The hull of a 10.5 kg robotic mower (IP66, 20,000 a year) carries every unit; positions are x, y, z in mm from the ground under the rear axle, tail at +x. Wheel drives seat at (0, ±134, 102) with 53.6 spigots and four screws on 80 circles; caster stems turn in 10 mm bushes at (-334, ±99), z 101 to 133, and take 100 N at z 39; the cutter's guide needs four screws on a 132 circle at (-168, 0, 119.2), and presses a rubber bellows into a 112 bore, which closes the hull there. A lid with a 4 mm sponge closes at z 161, the bumper slides at z 97 round (-394, ±78) and (-292, ±152), charge pockets sit at (-383, ±68, 128.5), boards at z 134 and 151, a 113 by 46 battery enters from behind above z 97, and the shell rests on (-266, ±120, 177), (-135, ±110, 199), (55, ±98, 196). Two bumper springs bear at (-380, ±36, 92.5), cables pass the front wall through 10 mm grommet holes at y ±25, z 122 and a 10.2 mm socket hole at y -25, z 144, and the battery's frame and sealed hatch are screwed on from below at (110, ±74) and (111.5, ±45).

So many seats in one watertight piece call for a moulding, and glass-filled polypropylene stays stiff and takes up hardly any water. The floor is 3 mm thick. One continuous wall, 3.8 mm at its foot and 2.5 mm at the rim, rises to z 158 and leaves 3 mm for the 4 mm sponge. Casters, bumper and the shell's towers stay outside that wall.

The casters load the hull hardest: 100 N at z 39 puts about 100 × 94 / 32 = 290 N on the lower bush. Each tower is therefore boxed to the wall by two ribs, and one core pin forms both bush seats, so they line up. Gussets run from the wall out to the edge of the plate, except the front two on each side, which end at y 130 and 134 to clear the bumper.

The cutter's well is a 112 mm bore that rises to z 118. It is open at the top: the bellows that seals in it closes the hull, and the bellows' 1.2 mm flange lies between the well's rim and the guide. Slides form the motor seats, the nose's bosses and the battery bay. The sprue stands on a pad under the middle of the floor and is drilled off.

CAD program (build123d, mm):

```python
"""Tub."""

import math
from functools import cache
from build123d import *

WALL = 3.0
DRAFT = 1.0
FINE = 0.6  # draft of ribs, bores and tall walls
WALL_ROUND, RIB_ROUND = WALL / 2, 0.8  # inside corners between walls, and at the roots of ribs and bosses
PILOT, SMALL_PILOT = 3.3, 2.3  # for 4.2 and 2.9 mm thread-forming screws
SPRUE_DRILL = 7.5
SLOT_Z = 128.5
SHELL_POSTS = [(-266, 120, 177), (-135, 110, 199), (55, 98, 196)]  # x, y, z where the shell is screwed on
CUT_X = -168  # axis of the cutter
AXLE_Z = 102


def tan(angle):
    return math.tan(math.radians(angle))


def polar(r, angle):
    return r * math.cos(math.radians(angle)), r * math.sin(math.radians(angle))


def both(points):
    """The points, and their mirror images across y = 0."""
    return [(p[0], side * p[1], *p[2:]) for p in points for side in (-1, 1)]


def pair(y, z):
    """Two points on a wall across the mower."""
    return [(-y, z), (y, z)]


def outline(corners):
    """A closed outline through corners (u, v) or (u, v, radius)."""
    edges, ends, count = [], [], len(corners)
    for i, corner in enumerate(corners):
        here = Vector(*corner[:2])
        back, on = ((Vector(*corners[k % count][:2]) - here).normalized() for k in (i - 1, i + 1))
        radius = corner[2] if len(corner) > 2 else 0
        half = math.acos(max(-1, min(1, back.dot(on)))) / 2
        if radius > 0 and half < 1.56:
            reach = radius / math.tan(half)
            ends.append((here + back * reach, here + (back + on).normalized() * radius * (1 / math.sin(half) - 1), here + on * reach))
        else:
            ends.append((here, None, here))
    for (start, middle, end), following in zip(ends, ends[1:] + ends[:1]):
        if middle is not None:
            edges.append(Edge.make_three_point_arc(start, middle, end))
        if (following[0] - end).length > 1e-6:
            edges.append(Edge.make_line(end, following[0]))
    return Wire(edges)


def grown(corners, by):
    """The same corners with every side moved outward."""
    count, out = len(corners), []
    turn = math.copysign(1, sum(a[0] * b[1] - a[1] * b[0] for a, b in zip(corners, corners[1:] + corners[:1])))
    for i, corner in enumerate(corners):
        here = Vector(*corner[:2])
        a, b = (here - Vector(*corners[i - 1][:2])).normalized(), (Vector(*corners[(i + 1) % count][:2]) - here).normalized()
        spot = here + Vector(a.Y + b.Y, -a.X - b.X) * (turn * by / (1 + a.dot(b)))
        radius = corner[2] if len(corner) > 2 else 0
        out.append((spot.X, spot.Y, max(radius + by * math.copysign(1, turn * a.cross(b).Z), 0.3) if radius else 0))
    return out


def mirrored(half):
    """Corners of an outline that is symmetric about v = 0."""
    return [*half, *((c[0], -c[1], *c[2:]) for c in half[::-1] if c[1])]


def oblong(w, h, r=0, u=0, v=0):
    return [(u + a * w / 2, v + b * h / 2, r) for a, b in ((-1, -1), (1, -1), (1, 1), (-1, 1))]


def prism(corners, start, end, draft=0.0, plane=Plane.XY):
    """The outline at start, drawn to end along the plane's normal; it narrows on the way by the draft."""
    first = plane.offset(start) * outline(corners)
    if not draft:
        return Solid.extrude(Face(first), plane.z_dir * (end - start))
    return Solid.make_loft([first, plane.offset(end) * outline(grown(corners, -abs(end - start) * tan(draft)))], ruled=True)


def post(d, start, end, draft=0.0, at=(0, 0), plane=Plane.XY):
    """A round post of diameter d at start, which narrows toward end by the draft."""
    base = Plane(plane.from_local_coords((at[0], at[1], start)), x_dir=plane.x_dir, z_dir=plane.z_dir * math.copysign(1, end - start))
    length = abs(end - start)
    return Solid.make_cone(d / 2, d / 2 - length * tan(draft), length, base) if draft else Solid.make_cylinder(d / 2, length, base)


def pilot(d, mouth, floor, at=(0, 0), plane=Plane.XY):
    """The cored hole for a thread-forming screw; d is its mean diameter."""
    return post(d + abs(floor - mouth) * tan(FINE), mouth, floor, FINE, at, plane)


def turned(corners, at=(0, 0)):
    """A section (r, z) revolved about an upright axis."""
    return Pos(*at[:2]) * Solid.revolve(Face(Plane.XZ * outline(corners)), 360, Axis.Z)


def rib(a, b, root, tip, width=2.0):
    """A drafted rib from point a to point b that stands on z = root."""
    way = Vector(*b[:2]) - Vector(*a[:2])
    return Pos((a[0] + b[0]) / 2, (a[1] + b[1]) / 2) * Rot(0, 0, math.degrees(math.atan2(way.Y, way.X))) * prism(oblong(way.length, width), root, tip, FINE)


def join(shapes):
    add(shapes, clean=False)


def cut(shapes):
    add(shapes, clean=False, mode=Mode.SUBTRACT)


def inside_corners(part, where=lambda middle: True):
    """The edges at which two faces meet in a sharp inside corner; where picks among them by their middles."""
    sides = {}
    for face in part.faces():
        for edge in face.edges():
            sides.setdefault(edge, []).append((face, edge))
    return [edge for (one, edge), (other, _) in (two for two in sides.values() if len(two) == 2)
            if where(middle := edge @ 0.5) and one.normal_at(middle).cross(other.normal_at(middle)).dot(edge % 0.5) < -0.6]


BUMPER_TOP = 100.3
BUMPER_GUIDES, BUMPER_POST, BUMPER_FLOAT = both([(-394, 78), (-292, 152)]), 9, 3  # it floats round four posts, so far to each side
BUMPER_FINGER = 11.4
BUMPER_SPRINGS = (-36, 36)
BUMPER_SPRING_X = (-406, -380)
SOCKET_END = 134
POD_SCREWS = [polar(40, 45 + 90 * k) for k in range(4)]
CASTER_X = -334
CASTER_Y = 99
STEM_TOP = 142
CASTER_DROP = 8
TOWER_Z = (101.1, STEM_TOP - CASTER_DROP - 1)
BUSH_SEAT = 10
PLATE_Z, PLATE_TOP, SUMP_Z, RIM_Z = 94, 97, 74, 158
PLATE = [(-416, 55, 30), (-400, 112, 40), (-372, 146, 30), (-335, 158, 30), (-250, 161, 30), (-140, 161, 10), (-130, 126, 6), (66, 126, 8), (81, 102, 8), (81, 84), (115, 84, 3)]
NOSE_WALL, SIDE_WALL, BAY_X, BAY_Y, TAIL_WALL = -370, 83, 38, 122, 77  # middle of the sealed wall
SEALED = [(NOSE_WALL, SIDE_WALL, 12), (-BAY_X, SIDE_WALL, 8), (-BAY_X, BAY_Y, 8), (BAY_X, BAY_Y, 8), (BAY_X, SIDE_WALL, 8), (TAIL_WALL, SIDE_WALL, 9)]
LID_POSTS = both([(x, SIDE_WALL + 10) for x in (-356, -303, -237, -171, -88, 73)] + [(-BAY_X - 10, 112), (BAY_X + 10, 117)])
LID_Z = RIM_Z + 3
GUARDS = [(-230, 40, -82, 42), (-36, 45, 62, 45)]  # x and lower edge at each end of the side guards
COMB_PITCH, COMB_LOW, COMB_END = 19, 62, 98
BAY_W, BAY_TOP, BAY_END = 57, 143.6, 110  # the battery bay: half width, roof and mouth
MAIN_HOLES = both([(-92, 66), (28, 66)])
MAIN_Z = 151
SENSOR_HOLES = both([(-358, 52), (-328, 52)])
SENSOR_Z = 134
FLOOR_RIBS, FLOOR_RIB_TOP = (-343, -306, -270, -234, -102, -72), 111
GUSSETS = [(-314, 130), (-288, 134), (-220, 158), (-188, 158), (-154, 158), (-108, 121), (-68, 121)]
WELL_R, WELL_TOP, GUIDE_Z = 56, 118, 119.2
GUIDE_SCREWS = [polar(WELL_R + 10, 45 + 90 * k) for k in range(4)]
POCKET_BACK = -383
POCKET_SCREWS = [(50, SLOT_Z - 9), (50, SLOT_Z + 9)]
NOSE_GROMMETS, NOSE_SOCKET, SOCKET_HOLE = pair(25, 122), (-25, 144), 10.2
TUB_GATE, GATE_PAD_Z = (-87, 0), PLATE_Z - 2.4  # the sprue stands on a pad under the middle of the floor, and is drilled off
TROUGH_Z = 88.3  # floor under the bumper's springs
DRAINS = both([(-204, 140), (-171, 140)])
FRAME_SCREWS, HATCH_SCREWS = both([(110, 74)]), both([(111.5, 45)])
RIGHT, LEFT = Plane((0, 0, AXLE_Z), (-1, 0, 0), (0, 1, 0)), Plane((0, 0, AXLE_Z), (1, 0, 0), (0, -1, 0))


def cored_post(at, top, d, floor=PLATE_Z, hole=PILOT, depth=14.5):
    """A tall screw boss, and what is cored out of it from above and from below."""
    body = post(d, top, floor + 1, -FINE, at)
    return body, [pilot(hole, top, top - depth, at), post(d - 4.6, top - depth - 2, floor - 0.5, -FINE, at)]


def battery_bay():
    return prism(oblong(2 * BAY_W, BAY_TOP - PLATE_TOP, 4.2, 0, (BAY_TOP + PLATE_TOP) / 2), TAIL_WALL - 3, 118, -FINE, Plane.YZ)


def grommet_holes():
    return [post(d, NOSE_WALL - 3, NOSE_WALL + 3, at=p, plane=Plane.YZ) for d, spots in ((10, NOSE_GROMMETS), (SOCKET_HOLE, [NOSE_SOCKET])) for p in spots]


def trough_plan(y, wall=0.0):
    """Open at the front: the spring lies in it at its free length, until the bumper slides in and loads it."""
    front, rear, wide = PLATE[0][0], BUMPER_SPRING_X[1], BUMPER_FINGER / 2 + BUMPER_FLOAT + 0.3
    half = [(front + 0.2 if wall else front - 0.5, wide + wall), (rear - 15 + 0.4 * wall, wide + wall), (rear - 7 + 0.4 * wall, 4.5 + wall), (rear + wall, 4.5 + wall)]
    return [(u, y + v) for u, v in mirrored(half)]


def troughs():
    return [prism(trough_plan(y), TROUGH_Z, PLATE_TOP, -FINE) for y in BUMPER_SPRINGS]


def tub_sockets():
    """The seats of the two motor pods, and their holes."""
    collar = turned([(0, BAY_Y), (33.6, BAY_Y), (33.6, BAY_Y + 0.9), (30.92, BAY_Y + 2.1, WALL), (30.8, SOCKET_END), (0, SOCKET_END)])
    bore = turned([(0, BAY_Y + 1.2), (26.88, BAY_Y + 1.2, WALL_ROUND), (27, SOCKET_END), (0, SOCKET_END)])
    solid, holes = [], []
    for side in (LEFT, RIGHT):
        solid += [side * collar, *(post(8.6, SOCKET_END, BAY_Y, -FINE, p, side) for p in POD_SCREWS)]
        holes += [side * bore, post(44, BAY_Y + 2, BAY_Y - 3, DRAFT, plane=side), *(pilot(PILOT, SOCKET_END, BAY_Y + 1, at=p, plane=side) for p in POD_SCREWS)]
    return solid, holes


def side_guards(front, low_front, rear, low_rear):
    slope = prism([(front - 1, PLATE_TOP), (front, low_front, 6), (rear, low_rear, 8), (rear + 1, PLATE_TOP)], -130, 130, plane=Plane.XZ)
    return [prism([(y - 1.8, PLATE_Z), (y - 1.1, 30), (y + 1.1, 30), (y + 1.8, PLATE_Z)], front - 5, rear + 5, plane=Plane.YZ) & slope for y in (-BAY_Y + 0.2, BAY_Y - 0.2)]


@cache
def tub_moulding():
    sealed, sump, towers = mirrored(SEALED), mirrored(SEALED[2:]), both([(CASTER_X, CASTER_Y)])
    (low, high), seat = TOWER_Z, BUSH_SEAT / 2
    posts = [*(cored_post(p, LID_Z, 9) for p in LID_POSTS), *(cored_post(p, SENSOR_Z, 7.6, hole=SMALL_PILOT, depth=10) for p in SENSOR_HOLES),
             *(cored_post(p, MAIN_Z, 9.6, PLATE_Z if p[0] < -BAY_X else SUMP_Z, SMALL_PILOT, 10) for p in MAIN_HOLES),
             *(cored_post((CUT_X + x, y), GUIDE_Z, 9) for x, y in GUIDE_SCREWS)]
    with BuildPart() as tub:
        # plate, sealed wall, sump, cutter well and the guards beside it
        join(prism(mirrored(PLATE), PLATE_Z, PLATE_TOP, DRAFT))
        join(prism(grown(sealed, 1.9), PLATE_TOP, RIM_Z, FINE) - prism(grown(sealed, -1.9), PLATE_TOP, RIM_Z, -FINE))
        join([prism(grown(sump, 1.3), PLATE_Z, SUMP_Z, FINE), post(2 * WELL_R + 7, WELL_TOP, PLATE_Z + 1, -FINE, (CUT_X, 0)), *side_guards(*GUARDS[0])])
        fillet(inside_corners(tub.part), WALL_ROUND)
        cut(prism(grown(sump, -2.1), PLATE_TOP + WALL_ROUND, SUMP_Z + WALL, FINE))
        fillet(inside_corners(tub.part), WALL_ROUND)
        # the comb under the tail, the well's ribs and the caster towers
        fin = prism([(30, SUMP_Z + 1), (44, COMB_LOW, 6), (TAIL_WALL + 7, COMB_LOW, 8), (COMB_END, PLATE_Z + 0.2), (TAIL_WALL - 1, PLATE_Z + 0.2), (TAIL_WALL - 1, SUMP_Z + 1)], -90, 90, plane=Plane.XZ)
        join([rib((20, k * COMB_PITCH), (110, k * COMB_PITCH), PLATE_Z + 1, 55, 3.2) & fin for k in range(-4, 5)])
        join([rib((CUT_X + polar(WELL_R + 2, a)[0], polar(WELL_R + 2, a)[1]), (CUT_X + polar(r, a)[0], polar(r, a)[1]), PLATE_TOP - 1, 112) for a, r in ((0, 120), (90, 82), (180, 120), (270, 82))])
        for at in towers:
            join(turned([(0, PLATE_Z), (15.6, PLATE_Z), (15.3, low + 3, 2), (8.6, low + 3), (8.3, high), (0, high)], at))
            join([rib(*((at[0] + polar(r, a)[0], at[1] + polar(r, a)[1]) for r in (7, 14)), low + 2, high - 8) for a in (0, 180)])
            join([rib((at[0] + k, at[1]), (at[0] + k, math.copysign(SIDE_WALL, at[1])), PLATE_TOP - 1, high - 3, 2.9) for k in (-6.6, 6.6)])  # they box it in with the wall
        # ribs on the floor, and gussets from the wall out over the plate; the front two on each side stop short of the bumper
        join([rib((x, -SIDE_WALL), (x, SIDE_WALL), PLATE_TOP - 1, FLOOR_RIB_TOP, 2.4) for x in FLOOR_RIBS])
        join([rib((a, y), (b, y), PLATE_TOP - 1, FLOOR_RIB_TOP - 1, 2.4) for a, b in ((NOSE_WALL, FLOOR_RIBS[3]), (FLOOR_RIBS[4], -BAY_X - 1)) for y in (-32, 32)])
        ridge = prism(mirrored([(PLATE_TOP - 2, 170), (PLATE_TOP + 4, 170), (RIM_Z - 12, SIDE_WALL - 2)]), -400, 0, plane=Plane((0, 0, 0), (0, 0, 1), (1, 0, 0)))
        join([rib((x, math.copysign(SIDE_WALL, y)), (x, y), PLATE_TOP - 1, RIM_Z, 2.8) & ridge for x, y in both(GUSSETS)])
        join([rib((GUSSETS[2][0] - 24, y), (GUSSETS[4][0] + 6, y), PLATE_TOP - 1, FLOOR_RIB_TOP, 2.8) for y in (-GUSSETS[2][1], GUSSETS[2][1])])
        # screw bosses, their ties to the wall, the towers that carry the shell, and the battery's rails and stop
        join([body for body, _ in posts])
        join([rib(tuple(outline(sealed).closest_points((*p, 0))[0]), p, PLATE_TOP - 1, RIM_Z - 6, 2.6) for p in LID_POSTS])
        join([post(16.6, z, PLATE_Z + 1, -FINE, (x, y)) for x, y, z in both(SHELL_POSTS)])
        join([rib((PACK_STOP - 1.8, y), (TAIL_WALL - 1, y), SUMP_Z + 1, PLATE_TOP - 0.1, 2.4) for y in (-40, 0, 40)])
        join([rib((PACK_STOP - 1.5, -45), (PACK_STOP - 1.5, 45), SUMP_Z + 1, 109, 3), *(rib((36, y), (TAIL_WALL - 1, y), SUMP_Z + 1, 128, 3) for y in (-BAY_W - 1.4, BAY_W + 1.4))])
        fillet(inside_corners(tub.part, lambda p: not (p.X > 0 and abs(p.Y) < 45 and PLATE_TOP - 1 < p.Z < PLATE_TOP)), RIB_ROUND)  # the pack lies flat on its rails
        # rear guards, bumper guides, spring troughs, battery bay, motor seats, the nose's bosses and the sprue's pad
        motor_seats, motor_holes = tub_sockets()
        join([*side_guards(*GUARDS[1]),
              *(post(BUMPER_POST, BUMPER_TOP + 0.4, PLATE_Z, at=p) + post(BUMPER_POST, PLATE_Z, 87, DRAFT, p) for p in BUMPER_GUIDES),
              *(prism(trough_plan(y, 2.6), PLATE_Z, 85.5, DRAFT) for y in BUMPER_SPRINGS),
              prism(oblong(BAY_END - TAIL_WALL, 2 * BAY_W + 7.4, 0, (BAY_END + TAIL_WALL) / 2), PLATE_Z + 1, BAY_TOP + 3.2, FINE),
              *motor_seats,
              *(post(7, POCKET_BACK, NOSE_WALL, -DRAFT, p, Plane.YZ) for y, z in POCKET_SCREWS for p in ((y, z), (-y, z))),
              post(SPRUE_DRILL + 3.5, PLATE_Z, GATE_PAD_Z, 10, TUB_GATE)])
        fillet(inside_corners(tub.part, lambda p: TAIL_WALL < p.X < BAY_END + 1 and abs(p.Y) < BAY_W + 6 and PLATE_TOP - 0.1 < p.Z < BAY_TOP + 4), RIB_ROUND)
        # the hollows of well, towers, bosses, troughs, bay and motor seats; drains between the gussets; screw and cable holes
        cut([post(2 * WELL_R, WELL_TOP, PLATE_Z - 1, -FINE, (CUT_X, 0)),
             *(turned([(0, PLATE_Z), (12.8, PLATE_Z), (12.5, low, 1), (seat + 0.4, low), (seat, low + 0.6), (seat, high - 0.6), (seat + 0.4, high), (0, high)], at) for at in towers),
             *(post(11.4, z - WALL, PLATE_Z - 1, -FINE, (x, y)) + post(4.6, z - 4, z + 1, at=(x, y)) for x, y, z in both(SHELL_POSTS)),
             *(hole for _, holes in posts for hole in holes), *troughs(), battery_bay(), *motor_holes,
             *(post(6, PLATE_Z - 1, PLATE_TOP + 1, at=p) for p in DRAINS),
             *(pilot(PILOT, 101, 86, at=p) for p in BUMPER_GUIDES),
             *(post(3.4, 90, 99, at=p) for p in FRAME_SCREWS + HATCH_SCREWS),
             *(pilot(SMALL_PILOT, POCKET_BACK, NOSE_WALL - 1.5, at=p, plane=Plane.YZ) for y, z in POCKET_SCREWS for p in ((y, z), (-y, z))),
             *grommet_holes()])
    return tub.part


@cache
def make_tub():
    with BuildPart() as tub:
        join(tub_moulding())
        cut(turned([(0, GATE_PAD_Z), (SPRUE_DRILL / 2, GATE_PAD_Z), (0, GATE_PAD_Z + SPRUE_DRILL / 2 / tan(59))], TUB_GATE))
    return tub.part


PACK_X = 26.5
PACK_WALL = 1.5
PACK_STOP = PACK_X - PACK_WALL - 0.2

result = make_tub()
```
